- Carries the gear motor that drives a robot's drawer, and swings so that its pinion follows the drawer's rack above.
- Datum: the hinge pin, 5 mm, level and crosswise. It runs through two fixed lugs, 41.5 mm over their outsides.
- Motor shaft: 66 mm in front of the pin, 5 mm below. The mounting face is 0.3 mm outside the right lug; pilot 14 mm, four M3 on a 15.6 mm square. The body, 28 mm across and 66 mm long, points left. Motor and shaft weigh 156 g.
- A coil spring, 11 mm across, pushes up with 52 N, 40 mm in front of the pin and 11 mm left of the mounting face. Its head is 10.1 mm above the pin, on a press-in guide for a 7.1 mm hole.
- The pinion needs about 30 N upward and 2.3 mm of travel each way. With the drawer removed, it must rise no further.
- A fixed plate lies 21.1 mm below the pin, the drawer 15 mm above. The plate stops short of the motor, under which the floor is 23 mm below the pin.
- 4,000 a year.

The cradle is a lever: 52 N at 40 mm gives 52 × 40 / 66 = 31.5 N at the shaft, about 30 N after the motor's weight.

I bend it from 1.9 mm galvanised sheet as a channel open downward. Its top lies over the spring and has the guide's 7.1 mm hole; its two cheeks straddle the lugs with 0.3 mm play a side and carry the pin in 5.1 mm holes. The channel's front edge stops 3 mm behind the motor's body, which passes in front of it.

The right cheek is longer. It runs forward to the motor, with a 14.1 mm pilot hole and four 3.4 mm holes. It also runs 30 mm behind the pin and ends in a heel about 1 mm above the fixed plate. When the drawer is out and the spring lifts the motor, the heel lands after 2°, which is 2.3 mm at the shaft.

CAD program (CadQuery, mm):

```python
"""Motor cradle. A channel over the spring. Its long cheek carries the motor, and has a heel that lands on the fixed plate when the drawer is out.

The front is -y and the right is +x. The hinge pin lies along x at y = -52, z = 23; the motor's mounting face is at x = 76.
"""

import math
import cadquery as cq

SIDES = (1, -1)  # right, left
THIN = 1.9
MEDIUM = 3.04
BEND_RADIUS = {THIN: THIN, 2: 2, MEDIUM: MEDIUM}  # inside
CLEAR = {3: 3.4, 4: 4.5, 6: 6.6, 2.9: 3.8, 4.2: 5.2}  # clearance holes by thread
PINION_Y = -118
PINION_Z = 18
MOTOR_X = 76
CRADLE_X, CRADLE_Y, CRADLE_TOP, CRADLE_SWING = (32, MOTOR_X + THIN), (-101, -44), 35, 2
HINGE_Y = -52
HINGE_Z = 23
HINGE_D = 5
HEEL_Y = -22
MESH_SPRING_AT = (65, -92)
SPRING_GUIDE = (7.1, 12)
MOTOR_PILOT = 14
MOTOR_HOLES = 15.6

GEARBOX_SCREWS = [(PINION_Y + i * MOTOR_HOLES / 2, PINION_Z + k * MOTOR_HOLES / 2) for i in SIDES for k in SIDES]

SETBACK = 2 * THIN + 1  # a plate ends this far inside the outer face of its flange

(left, right), top = CRADLE_X, CRADLE_TOP - SETBACK
heel = THIN + (HEEL_Y - HINGE_Y) * math.sin(math.radians(CRADLE_SWING))
width, length, bottom = right - left, CRADLE_Y[1] - CRADLE_Y[0], HINGE_Z - 7

inside = (
    cq.Workplane(origin=(left + THIN, CRADLE_Y[0], bottom))
    .box(width - 2 * THIN, length, CRADLE_TOP - THIN - bottom, centered=False)
    .edges("|Y and >Z")
    .fillet(BEND_RADIUS[THIN])
)
channel = (
    cq.Workplane(origin=(left, CRADLE_Y[0], bottom))
    .box(width, length, CRADLE_TOP - bottom, centered=False)
    .edges("|Y and >Z")
    .fillet(BEND_RADIUS[THIN] + THIN)
    .cut(inside)
)

cheek = (
    cq.Workplane("YZ", origin=(MOTOR_X, 0, 0))
    .polyline([
        (PINION_Y - 13, top),
        (PINION_Y - 13, 5.5),
        (HEEL_Y - 14, 5.5),
        (HEEL_Y - 6, heel),
        (HEEL_Y, heel),
        (HEEL_Y, 12),
        (CRADLE_Y[1] + 2, top),
    ])
    .close()
    .extrude(THIN)
    .edges("|X and <Y")
    .fillet(3)
)

cradle = (
    channel.union(cheek)
    .copyWorkplane(cq.Workplane("YZ", origin=(right, 0, 0)))
    .pushPoints([(PINION_Y, PINION_Z)])
    .hole(MOTOR_PILOT + 0.1)
    .pushPoints(GEARBOX_SCREWS)
    .hole(CLEAR[3])
    .pushPoints([(HINGE_Y, HINGE_Z)])
    .hole(HINGE_D + 0.1)
    .copyWorkplane(cq.Workplane("XY", origin=(0, 0, CRADLE_TOP)))
    .pushPoints([MESH_SPRING_AT])
    .hole(SPRING_GUIDE[0])
)

result = cradle
```
